- **Job:** stands upright at the side of a 42U cabinet and holds about 200 data cables in several bundles, some leaving sideways.
- **Datum:** the front plane of the side rails. The part may stand up to 15 mm out from it, in a strip 170 mm wide and 1,950 mm high. It must cover 1,867 mm of height.
- **Rails:** two or three, horizontal, each with a long slot for M6 screws; heights vary by cabinet.
- **Earth:** bonded to the top rail by toothed washers at the two top fixing holes.
- **Ties:** 2.5 to 4.8 mm wide, looped on from the front; tape up to 20 mm. A tying place at least every 250 mm.
- **Accessories:** cage nuts and clips for 9.5 mm square openings.
- **Loads:** 250 N of cable downward; a 20 N outward tug on any one tie, with no lasting bend.
- **Handling:** one person, under 4 kg, not floppy.
- **Surroundings:** indoors, dry, black to match the cabinet.
- **Quantity:** 3,000 a year.

The 20 N tug sets the sheet. Ties loop over flat tongues with a 6 mm neck and a 9.5 mm T head. A narrow tie against the head pulls 15.25 mm from the root fillets, so 1.3 mm sheet sees 20 × 15.25 / 1.69 = 180 MPa. S235 steel assures 235 MPa.

Two 10 mm flanges stiffen the 1878 × 150 mm web and leave its back flat for the rails. At 3,000 a year the section is roll formed from punched coil, with 1.6 mm inside bend radii, then powder coated. On the back, a land 14 mm across round each of the two top holes is masked and stays bare, so that a toothed washer there bonds the tray to the top rail.

One group of openings repeats ten times at 182 mm, so one punch set makes them all:

- two 6.6 mm holes for M6 screws;
- four tongues, two along the tray and two across, for bundles going either way;
- nine slots 6.5 mm wide, for 20 mm tape or for M6 screws where a rail misses the holes: seven are 28 mm long, one is lengthened upward between the tongues to 91 mm, and one downward between the squares and the next group's holes to 127 mm;
- six 9.7 mm squares, which an 80 µm coat closes to 9.54 mm for cage nuts.

The two long slots let the tray suit varying rail heights. With its top holes on the top rail, a 28 mm slot gives an M6 screw only 28 − 6 = 22 mm of travel in each 182 mm, and alone would miss a lower rail at most other heights. The long slots give 91 − 6 = 85 mm and 127 − 6 = 121 mm. They share 22 mm at the row of slots and 2 mm below the next holes, so together they cover 85 + 121 − 24 = 182 mm, the whole pitch. A screw thus meets a lower rail at any height from 11 mm below the top holes to 16 mm above the tray's lower end. Between the tongues the long slot leaves strips only 2 mm wide, so a screw in a slot takes an 18 mm washer under its head.

The tray weighs 2.7 kg.

The part in CadQuery (millimetres):

```python
"""Tray, lying on its back.

The back, z = 0, goes against the front plane of the rails; x = 0 is the top end in the cabinet.
"""

import cadquery as cq

LENGTH = 1878
WIDTH = 150
DEPTH = 10
SHEET = 1.3
BEND_R = 1.6  # inside radius, for S235 bent along the grain
GROUPS = 10
GROUP_PITCH = 182  # lets the long slots of neighbouring groups overlap in height
PUNCH_R = 0.6  # corner radius of the punches
HOLE_X = 29
HOLE_D = 6.6
HOLES = 2
HOLE_PITCH = 56
TONGUE_X = 65.5
TONGUE_PITCH = 34
TONGUE_ANGLES = (0, 90, 0, 90)  # from -y to +y; at 0 the root lies toward +x
WINDOW_L = 28
WINDOW_W = 18.5
TONGUE_L = 23
NECK_W = 6
HEAD_W = 9.5
HEAD_L = 5
ROOT_R = 1.5  # eases the notch where the neck meets the web
TONGUE_Y = (WINDOW_W - WINDOW_L) / 4  # leaves equal margins at both flanges
SLOT_X = 114
SLOT_L = 28
SLOT_W = 6.5  # passes M6 after coating
SLOTS = 9
SLOT_PITCH = 14.6  # brings one slot midway between two tongue windows
# Two slots are lengthened, toward +x or -x, so that an M6 screw meets a rail at any height
SLOT_REACHES = (0, 0, 0, 0, 99, 0, -63, 0, 0)  # from -y to +y
SQUARE_X = 156.5
SQUARE = 9.7  # leaves the 9.5 of EIA-310 after coating
SQUARES = 6
SQUARE_PITCH = 22  # lets the long middle slot pass


def row(x, count, pitch, y=0):
    """The middles of a row of openings across the web, centred on y."""
    return [(x, y + (i - (count - 1) / 2) * pitch) for i in range(count)]


HOLE_ROW = row(HOLE_X, HOLES, HOLE_PITCH)
TONGUE_ROW = row(TONGUE_X, len(TONGUE_ANGLES), TONGUE_PITCH, TONGUE_Y)
SLOT_ROW = row(SLOT_X, SLOTS, SLOT_PITCH)
SQUARE_ROW = row(SQUARE_X, SQUARES, SQUARE_PITCH)


def tongue_cut():
    """The U-shaped opening round one tongue, about the middle of its window."""
    tip = cq.Workplane(origin=(WINDOW_L / 2 - TONGUE_L, 0, 0))
    neck = tip.box(TONGUE_L, NECK_W, SHEET, centered=(False, True, False))
    head = tip.box(HEAD_L, HEAD_W, SHEET, centered=(False, True, False))
    root = cq.Vector(WINDOW_L / 2, 0, SHEET / 2)

    def from_root(edge):
        return (edge.Center() - root).Length

    return (
        cq.Workplane()
        .box(WINDOW_L, WINDOW_W, SHEET, centered=(True, True, False))
        .cut(neck)
        .cut(head)
        .edges("|Z").sort(from_root)[2:].fillet(PUNCH_R)
        .edges("|Z").sort(from_root)[:2].fillet(ROOT_R)
    )


def group_of_openings():
    """Holes, tongue cuts, slots and squares of the first group."""
    group = cq.Workplane().pushPoints(HOLE_ROW).circle(HOLE_D / 2).extrude(SHEET)
    tongue = tongue_cut()
    for (x, y), angle in zip(TONGUE_ROW, TONGUE_ANGLES):
        group = group.union(tongue.rotate((0, 0, 0), (0, 0, 1), angle).translate((x, y, 0)))
    for (x, y), reach in zip(SLOT_ROW, SLOT_REACHES):
        slot = cq.Workplane().pushPoints([(x + reach / 2, y)]).slot2D(SLOT_L + abs(reach), SLOT_W)
        group = group.union(slot.extrude(SHEET))
    squares = (
        cq.Workplane()
        .pushPoints(SQUARE_ROW)
        .rect(SQUARE, SQUARE)
        .extrude(SHEET)
        .edges("|Z")
        .fillet(PUNCH_R)
    )
    return group.union(squares)


openings = group_of_openings().val()

# Web and flanges
inside = (
    cq.Workplane(origin=(0, 0, SHEET))
    .box(LENGTH, WIDTH - 2 * SHEET, DEPTH, centered=(False, True, False))
    .edges("|X and <Z")
    .fillet(BEND_R)  # inside of the bends
)
tray = (
    cq.Workplane()
    .box(LENGTH, WIDTH, DEPTH, centered=(False, True, False))
    .edges("|X and <Z")
    .fillet(BEND_R + SHEET)  # outside
    .cut(inside)
)

# Perforation of the web
perforation = (
    cq.Workplane()
    .pushPoints([(i * GROUP_PITCH, 0) for i in range(GROUPS)])
    .eachpoint(lambda loc: openings.moved(loc))
)
result = tray.cut(perforation)
```
